- Tread of the single driven wheel of a camera dolly. It runs on top of a polished stainless rail, a round tube 25 mm across.
- It sits on an aluminium hub with a rim 75 mm across and 38 mm long. One end of the rim has a 1 mm chamfer, the other a raised lip.
- The axle's height above the rail can be set anywhere from 39 to 46 mm, and is locked there.
- A steel plate passes 44.5 mm above the axle.
- The wheel carries 33 to 40 N and must push with 14.5 N when fully loaded, without slipping.
- Indoors, up to 67 rpm. It has to run smoothly and leave no black marks on the rail.
- 300 a year.

Pushing with 14.5 N under a 40 N load needs a friction of 0.36. Rubber on clean steel gives about 0.6, so there is margin for dust. I choose a nitrile rubber in light grey, without the carbon black that would mark the rail.

The tread is 85 mm across, so the axle runs 42.5 mm above the rail. That is near the middle of its range: it can go down about 3 mm as the rubber wears. The plate above stays 2 mm clear.

This leaves 5 mm of rubber on the rim. It is pressed and cured on the primed hub, because a stretched-on ring could creep under drive and would run out of true. The rubber fills the full 38 mm and wraps the chamfer at one end, where an edge would otherwise start to peel. The tread is plain, as grooves would drum on a narrow round rail.

The model, in build123d:

```python
"""Drive tyre. Moulded on its hub, so that it runs true under the dolly's weight."""

from build123d import *

TYRE_D = 85
TYRE_W = 38
HUB_D = 75
HUB_EDGE = 1


def outline(plane, *points, radius=0):
    with BuildSketch(plane) as sketch:
        Polygon(*points, align=None)
        if radius:
            fillet(sketch.vertices(), radius)
    return sketch.sketch


def half_section(*points):
    """The (radius, z) outline of a round piece."""
    return outline(Plane.XZ, *points)


rim, tread = HUB_D / 2, TYRE_D / 2
with BuildPart() as tyre:
    revolve(half_section((rim - HUB_EDGE, 0), (tread, 0), (tread, TYRE_W), (rim, TYRE_W), (rim, HUB_EDGE)))

result = tyre.part
```
